Padding for the buttock pad of a wearable seat; one pad carries 736 N, twice that in a hard sit.

Datum: the knee pin's axis at mid-width; x across, y toward the wearer, z up.
- The pad's shell is 134 mm wide at y −27 and widens toward the wearer by 0.6° a side. It runs from z 122 to 303, with end arcs of R75 and corners of R50. The cushion is glued to its face.
- Its face is upright at the lower lip and leans back 30° higher up. The two lines meet at y −9.7, z 156.6, rounded R80. Across, it is hollowed about a vertical axis at y 165.
- A 32 mm thigh strap, 1.2 thick, is centred on z 147. It lies sunk below the face in the middle, with its screws, surfaces at x ±20, runs outward along the face with its width upright, and curves forward round the thigh, from x 47 on the leg's outer side and x 55 on its inner side.
- Two screws at z 274 are driven from the front and must stay reachable.
- Sweat and rain. Quantity: 40,000 a year.

The load is gentle: 736 N over roughly 17,000 mm² is 0.04 MPa. EVA foam suits that and takes up little water. The face is curved both ways, so the piece is pressed in a shut mould, not cut from sheet.

It is 12 mm thick and follows the shell's face, so it lies on it without being forced into shape. At the sides and below it was meant to stand 0.7 mm proud of the shell's outline, to keep the hard edge off the thigh. As drawn it does not: the foam narrows toward the wearer while the shell widens, so at the shell's front edge it stands proud by 0.6 mm at z 211, by 0.15 at the bottom and by nothing at the lower corners. Before the mould is made, the foam's outline at the sides and below must be redrawn to run 0.7 mm outside the shell's front edge: further out than now by 0.1 mm at z 211, 0.5 at z 179, 0.7 at the lower corners and 0.6 at the bottom. It cannot simply grow by 0.7 all round: at the narrowest setting the other leg's pad is 136 mm away, middle to middle, and the cushions, then 136.5 mm wide, would rub on each other. Redrawn, they are 135.8 mm wide at most, which leaves 0.2 mm between them. The front edge is rounded R4.

It stops just under z 269, which leaves the two screws at z 274 open to a driver.

On the back, a channel at each side makes room for the strap. It is about 3 mm deep low down and 8 at its top, where the face leans away from the upright strap. From x 51 it flares by 29° so that the strap can curve forward. In the middle the strap lies below the face, so the foam keeps its full thickness over the screw heads.

The model, in build123d:

```python
"""Cushion."""

from functools import cache
from math import radians, sqrt, tan
from build123d import *

LEG_X = 68
DRAFT = 0.6
PAD_W, PAD_TOP, PAD_BOTTOM = 134, 303, 122
PAD_END_R, PAD_CORNER_R = 75, 50
PAD_MID = 213
PAD_TILT, PAD_BEND, PAD_BEND_R, DISH_AXIS = 30, 156, 78, 165  # lean, lower lip and hollow of the pad
PAD_WALL = 2.4
CUSHION_T, CUSHION_TOP, CUSHION_PROUD = 12, 268, 0.7
STRUT_W = 54
STRUT_BACK, STRUT_FRONT = -45, 13.5  # depth
WAIST_Z, WAIST_R, NOSE_Z = 120, 70, 48  # the front slopes between these
WEB_T = 1.2
WEB_W = 32
SEAM = 0.05
THIGH_Z, THIGH_W = 147, 161
WELL_DEPTH, WELL_X = 13, (9.5, 20)  # the strap is screwed down in a well, so that the heads lie under the pad's face
STRAP_EXIT_X, STRAP_EXIT_FLARE = 51, 29  # the cushion's back flares where the strap curves out
TILT = radians(PAD_TILT)
LIP_Y = STRUT_BACK + (PAD_MID - PAD_BEND) * tan(TILT)
STRAP_Y = LIP_Y + PAD_WALL + 0.4 - WELL_DEPTH
THIGH_X = THIGH_W / 2 + 0.2 - LEG_X
LAP = WEB_T + SEAM
THIGH_SIDE = (THIGH_W - WEB_T) / 2 - LAP


def forward(y):
    return Plane((0, y, 0), x_dir=(-1, 0, 0), z_dir=(0, 1, 0))


def slope(length, angle=DRAFT):
    return length * tan(radians(angle))


@cache
def outline(*corners):
    """A face through corners (x, y) or (x, y, radius)."""
    with BuildSketch() as face:
        turn = sum(a[0] * b[1] - a[1] * b[0] for a, b in zip(corners, corners[1:] + corners[:1]))
        Polygon(*[c[:2] for c in (corners if turn > 0 else corners[::-1])], align=None)
        for x, y, *r in corners:
            if r:
                fillet(face.vertices().sort_by_distance((x, y, 0))[0], r[0])
    return face.sketch


def both_sides(*corners):
    """The right half's corners, mirrored to a whole face."""
    return outline(*corners, *[(-x, *rest) for x, *rest in corners[::-1]])


def prism(plane, face, length, taper=0, both=False):
    with BuildPart() as body:
        with BuildSketch(plane):
            add(face)
        extrude(amount=length, taper=taper, both=both)
    return body.part


@cache
def dish(lift):
    """All that lies behind the pad's back when that is raised by lift; lower down it gives the strut's front."""
    y, z = LIP_Y + lift, PAD_BEND + lift * tan(TILT / 2)
    nose, top, bottom, far = STRUT_FRONT - PAD_WALL + lift, PAD_TOP + 50, -60, -220
    side = outline((y - (top - z) * tan(TILT), top), (y, z, PAD_BEND_R + lift), (y, WAIST_Z, WAIST_R), (nose, NOSE_Z, 30),
                   (nose, bottom), (far, bottom), (far, top))
    axis = Axis((0, DISH_AXIS, 0), (0, 0, 1))
    with BuildPart() as body:
        revolve((Plane.YZ * side).face().rotate(axis, -60), axis, 120)
    return body.part


def pad_back(z):
    return STRUT_BACK - (z - PAD_MID) * tan(TILT)


def pad_outline(grow, top=PAD_TOP):
    with BuildSketch() as face:
        side = PAD_W / 2 - PAD_CORNER_R
        rise = sqrt((PAD_END_R - PAD_CORNER_R) ** 2 - side**2)
        low, high = PAD_BOTTOM + PAD_END_R, top - PAD_END_R
        reach = side * (PAD_END_R + grow) / (PAD_END_R - PAD_CORNER_R)
        crown = rise * reach / side
        with BuildLine():
            lower = ThreePointArc((-reach, low - crown), (0, PAD_BOTTOM - grow), (reach, low - crown))
            upper = ThreePointArc((reach, high + crown), (0, top + grow), (-reach, high + crown))
            for s, a, b in ((1, lower @ 1, upper @ 0), (-1, lower @ 0, upper @ 1)):
                flank = Line((s * (PAD_W / 2 + grow), low - rise), (s * (PAD_W / 2 + grow), high + rise))
                RadiusArc(a, flank @ 0, -s * (PAD_CORNER_R + grow))
                RadiusArc(flank @ 1, b, -s * (PAD_CORNER_R + grow))
        make_face()
    return face.sketch


def border(faces):
    """The edges round a patch of faces."""
    edges = [e for f in faces for e in f.edges()]
    return [e for e in edges if sum(e.is_same(other) for other in edges) == 1]


def strap_channel(grow=0):
    """The thigh strap's way through the cushion's back."""
    (well_x, well_y, _), (x0, y0, r0), (x1, y1, _) = thigh_corners()
    lift, high, far = WEB_T / 2 + 0.4 + grow, WEB_W / 2 + 1 + grow, PAD_W * 0.7
    mouth = y1 + lift + (STRAP_EXIT_X - x1) * (y1 - y0) / (x1 - x0)
    floor = both_sides((well_x - lift, well_y + lift), (x0 - lift, y0 + lift, r0 + lift), (STRAP_EXIT_X, mouth),
                       (far, mouth + slope(far - STRAP_EXIT_X, STRAP_EXIT_FLARE)), (far, STRUT_BACK))
    with BuildPart() as channel:
        add(prism(Plane.XY.offset(THIGH_Z), floor, WEB_W, both=True))
        lip = STRUT_W / 2 + 1 - grow
        way = both_sides((lip, THIGH_Z - high), (lip, PAD_BOTTOM), (PAD_W, PAD_BOTTOM), (PAD_W, THIGH_Z + high))
        add(prism(forward(STRAP_Y - 2), way, 50, 1), mode=Mode.INTERSECT)
    return channel.part


@cache
def make_cushion():
    back = pad_back(CUSHION_TOP) - 5
    with BuildPart() as cushion:
        add(prism(forward(back), pad_outline(CUSHION_PROUD + slope(STRUT_BACK - back), CUSHION_TOP), 40 - back, DRAFT))
        add(dish(PAD_WALL + CUSHION_T), mode=Mode.INTERSECT)
        fillet(border([f for f in cushion.faces() if f.normal_at().Y > 0.5]), 4)
        add(dish(PAD_WALL + SEAM), mode=Mode.SUBTRACT)
        # room for the thigh strap at each side; over its screws the foam has its full thickness
        add(strap_channel(), mode=Mode.SUBTRACT)
    return cushion.part


def thigh_corners():
    """From the floor of the well up to the pad's face, and outward along it."""
    y = STRAP_Y + WEB_T / 2 + 0.02
    return [(WELL_X[0], y, 4), (WELL_X[1], y + WELL_DEPTH + 1, 4), (THIGH_X + THIGH_SIDE, y + WELL_DEPTH + 18.2, 58)]


result = make_cushion()
```
